A curtain robot reads daylight through a dark round window in its front wall. This part fills the opening and hides the sensor.

Measured from the flat seat inside the wall, on the opening's axis:
- Opening 9.0 mm across; the outer skin lies 1.8 mm in front of the seat.
- Behind the seat is a pocket 11.4 mm across and 1 mm deep, with a flat 5.05 mm below the axis.
- The circuit board's face is 6.4 mm behind the seat, with the light sensor on the axis.
- It goes in from inside, before the board is there, and must stay put during assembly.
- A finger pressing from outside must not push it in.
- Indoor use in direct sun; glossy outside; no glue.
- 100,000 a year.

Smoked polycarbonate passes enough light for the sensor and hides what lies behind. It is moulded in a polished cavity and gated at the flange, which the wall covers.

The plug is 9.08 mm across, so it presses into the 9.0 mm opening with 0.08 mm interference. A 1 mm flange stops it at the seat. The flange has a flat 4.9 mm below the axis, which fixes its angle in the pocket.

The press fit alone wouldn't resist a finger. Three legs therefore reach back to 0.3 mm from the board, and the board takes the push. They stand on a 4 mm radius, leaving the middle open for the sensor.

The back is hollowed to about 1.35 mm at the centre. The outer face is slightly domed and stands 0.15 mm proud of the skin.

CAD program (build123d, mm):

```python
"""Sensor window. Pressed in from inside; its legs stand over the board, so that a finger can't push it through.

Drawn from the seat, on the opening's axis, with z outward and y up."""

from build123d import *

DEPTH = 51.6
PRESS = 0.08  # interference of the press fits
WINDOW_D = 9
WINDOW_FLAT, WINDOW_LEG_R = 4.9, 4  # the flat that clocks the window, and its three legs on the board
SEAT_Y = -24  # the window's flat seat, from the middle of the robot's depth; minus is toward the front
CELL_D = 18.4
WRAP = 0.2
PACK_Y = 3.6
LID_T = 1
LID_FACE = -CELL_D / 2 - WRAP - 0.05 - LID_T  # front of the cover over the robot's battery, from the axis of the battery's front cell
LID_Y = PACK_Y - CELL_D / 2
BOARD_T = 1.2
BOARD_Y = LID_Y + LID_FACE - 0.35  # back of the circuit board, 0.35 in front of that cover


def block(x0, x1, y0, y1, z0, z1, mode=Mode.ADD):
    """A box by its limits, in the open part."""
    with Locations(((x0 + x1) / 2, (y0 + y1) / 2, (z0 + z1) / 2)):
        Box(abs(x1 - x0), abs(y1 - y0), abs(z1 - z0), mode=mode)


r, proud = (WINDOW_D + PRESS) / 2, DEPTH / 2 + SEAT_Y
with BuildPart() as part:
    with BuildSketch(Plane.XZ):
        with BuildLine():
            Polyline((0, 0.6), (r - 1.2, 0.4), (r - 1.2, -1), (r + 1, -1), (r + 1, 0), (r, 0), (r, proud - 0.25))
            TangentArc((0, proud + 0.15), (r, proud - 0.25), tangent=(1, 0))
            Line((0, proud + 0.15), (0, 0.6))
        make_face()
    revolve(axis=Axis.Z)
    block(-r, r, -WINDOW_FLAT, -WINDOW_D, -1, 0, Mode.SUBTRACT)
    with BuildSketch(Plane.XY.offset(-1)):
        with PolarLocations(WINDOW_LEG_R, 3, 90):
            Circle(0.68)
    extrude(amount=SEAT_Y + 1 - (BOARD_Y - BOARD_T - 0.3), taper=1)

result = part.part
```
